In a telescope focuser, a leaf spring sets the grip of the drive, and this hand screw flattens the spring. It runs in an M4 thread through an aluminium housing wall 5.5 mm thick. When the spring is flat, its back lies 7.74 mm inside the wall's outer face, and it pushes back on the screw with about 160 N. The owner must be able to ease the screw for light eyepieces and tighten it for cameras, but must never bend the spring past flat, however hard the screw is turned. A similar hand screw sits 19 mm away, centre to centre. The focuser is used in the dark, cold and dew. Plan for 3,000 a year.

The limit on the spring is built into the screw as a shoulder. The M4 shank is 7.74 mm long and ends at a 6 mm neck. When the neck lands on the housing the tip has just flattened the spring, and any further turning loads the neck and the wall, not the spring.

A 1.3 mm thread relief under the neck lets it seat squarely. The relief is about 3 mm across. The thread ahead of it takes the spring's 160 N, so the relief carries only the pull of tightening.

The neck is 7 mm long and holds the head away from the housing, where fingers can reach round it. The head is 8.5 mm across and 9.5 mm high, which leaves 10.5 mm to a neighbour of the same size. Free-cutting brass C360 turns and knurls well in one set-up, runs smoothly in an aluminium thread, and is nickel plated against dew.

CAD program (FreeCAD, mm):

```python
"""Tension screw."""

import FreeCAD as App
import Part
from FreeCAD import Vector

PITCH = {3: 0.5, 4: 0.7, 5: 0.8, 6: 1}
RELIEF = 1.3
NOSE_X = 42
PAD_BACK = 33.5
LEAF_T = 0.76
LEAF_BACK = PAD_BACK + LEAF_T
THUMB = (4, 13, 8.5, 9.5)
TENSION_THUMB, TENSION_NECK = (4, NOSE_X - LEAF_BACK, *THUMB[2:]), (6, 7)  # the neck lands on the body, so no hand can bend the leaf further


def make_thumbscrew(d, length, head, height, neck):
    """Its tip stands on z = 0."""
    edge = 0.12 * d
    neck_d, neck_length = neck

    shank = Part.makeCylinder(d / 2, length - RELIEF)
    tip = [e for e in shank.Edges if e.CenterOfMass.z < 1e-6]
    shank = shank.makeChamfer(edge, tip)

    relief = Part.makeCylinder(
        (d - 1.4 * PITCH[d]) / 2, RELIEF, Vector(0, 0, length - RELIEF)
    )
    collar = Part.makeCylinder(neck_d / 2, neck_length, Vector(0, 0, length))

    knob = Part.makeCylinder(head / 2, height, Vector(0, 0, length + neck_length))
    rims = [e for e in knob.Edges if isinstance(e.Curve, Part.Circle)]
    knob = knob.makeChamfer(edge, rims)

    return shank.fuse(relief).fuse(collar).fuse(knob).removeSplitter()


result = make_thumbscrew(*TENSION_THUMB, TENSION_NECK)
Part.show(result)
```
